Two 6805 ball bearings (25 × 37 × 7 mm) share one 37 mm bore in a robot's shoulder or neck housing, with 13 mm between them. Their outer rings must be held apart at that distance, while a second spacer, 32.5 mm across, holds the inner rings apart and turns with the shaft inside. The two spacers are paired for length. Contact is allowed only on the outer rings, outside a diameter of 33.5 mm. The joint turns slowly indoors. With three in each robot, 180 are needed a year.

Only axial clamping passes through this ring, so strength doesn't decide it; length and squareness do. It is turned from 38 × 3 mm 6061 tube, which needs little cutting on either diameter.

The outside is 36.9 mm, so it slides into the 37 mm bore without scraping the bearing seats. The 33.5 mm bore keeps the end faces on the outer rings and leaves 0.5 mm all round to the turning spacer. That makes a wall of 1.7 mm. The length is 13 mm, and each ring is paired with an inner spacer that measures the same within 0.01 mm, because a difference would load the balls or add play.

All edges are chamfered by 0.2 mm, so no burr stands between spacer and ring and tilts a bearing. A separate ring also lets both bearing seats be bored through from one side in one set-up, which a shoulder between them would prevent.

The model, in CadQuery:

```python
"""Bearing spacer."""

import cadquery as cq

SPACER_EDGE = 0.2
B6805 = (25, 28.8, 37, 7)
HOUSING_T = 30
HOUSING_LIP = 3
LIP_BORE = 33.5
BEARING_GAP = HOUSING_T - HOUSING_LIP - 2 * B6805[3]
inner = LIP_BORE
outer = B6805[2] - 0.1
length = BEARING_GAP
edge = SPACER_EDGE

result = (
    cq.Workplane("XY")
    .circle(outer / 2)
    .circle(inner / 2)
    .extrude(length)
    .edges("%CIRCLE")
    .chamfer(edge)
)
```
